Three 8 mm panel lamps or sensors with bezels 12 mm across must face forward at the nose of a small indoor robot. Their holder hangs from the underside of a deck by two M3 screws with nuts, 9.5 mm either side of the centreline and 13 mm ahead of the drive axis. The deck's front edge is 19.5 mm ahead of that axis. Below, two motors reach 16.5 mm ahead of the axis, with their tops 32 mm under the deck; behind the screws, a servo opening in the deck begins 4.5 mm ahead of the axis and must stay free. Nothing but the lamps' own weight loads it. Yearly need: 500.

With almost no load, a single right-angle bend in 1.9 mm 5052 sheet is enough. The blank is laser-cut with all its holes, bent, deburred and anodised.

The face hangs just ahead of the deck's edge, 23 mm in front of the drive axis. The 12 mm bezels set its size. Two 8.2 mm holes sit 20 mm apart and 13 mm down, and the third is centred 21.5 mm down. The nearest centres are then 13.1 mm apart, so the bezels clear each other by 1 mm on a face only 35 mm wide. The upper holes start 5 mm below the bend, so bending does not pull them out of round.

The face drops 28.5 mm and ends above the motors' tops. The leg under the deck is 15 mm long and stops 3.5 mm short of the servo opening. Its screws lie 10 mm behind the front face, which keeps the nuts off the bend.

CAD program (FreeCAD, mm):

```python
"""Sensor bracket.

x runs across the robot from its centreline, y up from the deck's underside, z rearward from the face's front, 23 mm ahead of the drive axis.
FRONT_ROW_X and BRACKET_X are places along the robot, counted rearward from the drive axis.
"""

import math
import FreeCAD as App
import Part
from FreeCAD import Vector

LEFT, RIGHT = -1, 1
SIDES = {LEFT: "left", RIGHT: "right"}
SHEET = 1.9  # the stock gauge for 2 mm
BEND_R = SHEET  # the least for this alloy on the brake
BEND_OUT = BEND_R + SHEET
M3_CLEAR = 3.4
FRONT_ROW_X = -13
BRACKET_X, BRACKET_W, BRACKET_DROP, BRACKET_LEG, BRACKET_CORNER = -23, 35, 28.5, 15, 3
BRACKET_HOLES, BRACKET_HOLE_D = [(-10, 13), (10, 13), (0, 21.5)], 8.2  # across, down from its top
BRACKET_SCREW_Y = 9.5


def flange_section(reach):
    """A right-angle bend and its flange: the web ends at x = 0 and lies on y = 0, the flange rises to y = reach."""
    s = math.sqrt(0.5)
    outer = Part.Arc(Vector(0, 0, 0), Vector(BEND_OUT * s, BEND_OUT * (1 - s), 0), Vector(BEND_OUT, BEND_OUT, 0))
    inner = Part.Arc(Vector(BEND_R, BEND_OUT, 0), Vector(BEND_R * s, BEND_OUT - BEND_R * s, 0), Vector(0, SHEET, 0))
    flange = Part.makePolygon([
        Vector(BEND_OUT, BEND_OUT, 0),
        Vector(BEND_OUT, reach, 0),
        Vector(BEND_R, reach, 0),
        Vector(BEND_R, BEND_OUT, 0),
    ])
    end = Part.makeLine(Vector(0, SHEET, 0), Vector(0, 0, 0))
    return Part.Face(Part.Wire([outer.toShape()] + flange.Edges + [inner.toShape(), end]))


def bracket_face(flange_end=-BEND_OUT):
    """The hanging face, up to the bend; the deck's underside is y = 0."""
    half, low, r = BRACKET_W / 2, -BRACKET_DROP, BRACKET_CORNER
    crown = r * (1 - math.sqrt(0.5))
    edges = [
        Part.LineSegment(Vector(-half, flange_end, 0), Vector(-half, low + r, 0)),
        Part.Arc(Vector(-half, low + r, 0), Vector(-half + crown, low + crown, 0), Vector(-half + r, low, 0)),
        Part.LineSegment(Vector(-half + r, low, 0), Vector(half - r, low, 0)),
        Part.Arc(Vector(half - r, low, 0), Vector(half - crown, low + crown, 0), Vector(half, low + r, 0)),
        Part.LineSegment(Vector(half, low + r, 0), Vector(half, flange_end, 0)),
        Part.LineSegment(Vector(half, flange_end, 0), Vector(-half, flange_end, 0)),
    ]
    return Part.Face(Part.Wire([e.toShape() for e in edges]))


web = bracket_face().extrude(Vector(0, 0, SHEET))

section = flange_section(BRACKET_LEG)
section.Placement = App.Placement(
    Vector(-BRACKET_W / 2, -BEND_OUT, 0),
    App.Rotation(Vector(1, 1, 1), 120),  # x to y, y to z
)
flange = section.extrude(Vector(BRACKET_W, 0, 0))

holes = [Part.makeCylinder(BRACKET_HOLE_D / 2, SHEET, Vector(x, -down, 0)) for x, down in BRACKET_HOLES]
holes += [
    Part.makeCylinder(M3_CLEAR / 2, SHEET, Vector(side * BRACKET_SCREW_Y, 0, FRONT_ROW_X - BRACKET_X), Vector(0, -1, 0))
    for side in SIDES
]

bracket = web.fuse(flange).removeSplitter().cut(holes)

result = bracket
Part.show(result)
```
